Your part is the cushion of a weight bench. It has to be firm enough for someone pressing heavy weights on their back, up to 2,930 N in all, and still comfortable to sit on.

It lies on a plywood board 1,093 mm long and 293 mm wide with 34 mm corner radii; take the middle of the board's top as datum. Six steel nut flanges, 30 mm across and 1.8 mm high, lie on the board at 0 and 350 mm to each side lengthwise and 100 mm to each side across. Screw ends stand up to 2.9 mm above the board in their middles. The user must not feel them.

A cover 1 mm thick is pulled tight over cushion and board together. Cushion and cover may add up to 31.5 mm, since the board's top lies 418.5 mm above the floor and the bench is to be 450 mm high. One per bench, 20,000 benches a year.

Dense polyurethane foam, 30 mm thick, gives a firm bed. A thicker, softer cushion would let the shoulders sink and roll under a heavy press. Above the screw ends 27 mm of foam remains. The underside stays flat, without pockets, since foam gives way round flanges less than 2 mm high. Firmness and comfort should be checked with a heavy lifter on a sample.

The outline is the board's own, 1,093 x 293 mm with 34 mm corners, so the cover runs straight from foam to wood without a step. The top edge is rounded at 8 mm: the cover bends round it without a sharp line, and it is kinder to the back of the legs.

The shape is a plain slab with one rounded edge. It can be sliced from a block and contour cut, with no mould to pay for. The top edge is then ground round, as a contour cutter's straight blade can't follow it round the corners.

The model, in OpenSCAD:

```openscad
// Foam.

$fn = 96;

pad_l = 1095;
pad_w = 295;
pad_corner = 35;
pad_edge = 9;
foam_t = 30;
cover_t = 1;
board_edge = pad_edge - cover_t;

// A round post of radius r, its top edge rounded by edge.
module post(r, height, edge) {
    steps = $fn / 4;
    rotate_extrude()
        polygon(concat(
            [[0, 0], [r, 0]],
            [for (i = [0 : steps])
                let (a = 90 * i / steps)
                [r - edge + edge * cos(a), height - edge + edge * sin(a)]],
            [[0, height]]
        ));
}

// The pad's outline, set in by inset, its top edge rounded by edge.
module slab(inset, height, edge) {
    x = pad_l / 2 - pad_corner;
    y = pad_w / 2 - pad_corner;
    hull()
        for (sx = [-1, 1], sy = [-1, 1])
            translate([sx * x, sy * y, 0])
                post(pad_corner - inset, height, edge);
}

module foam() {
    slab(cover_t, foam_t, board_edge);
}

foam();
```
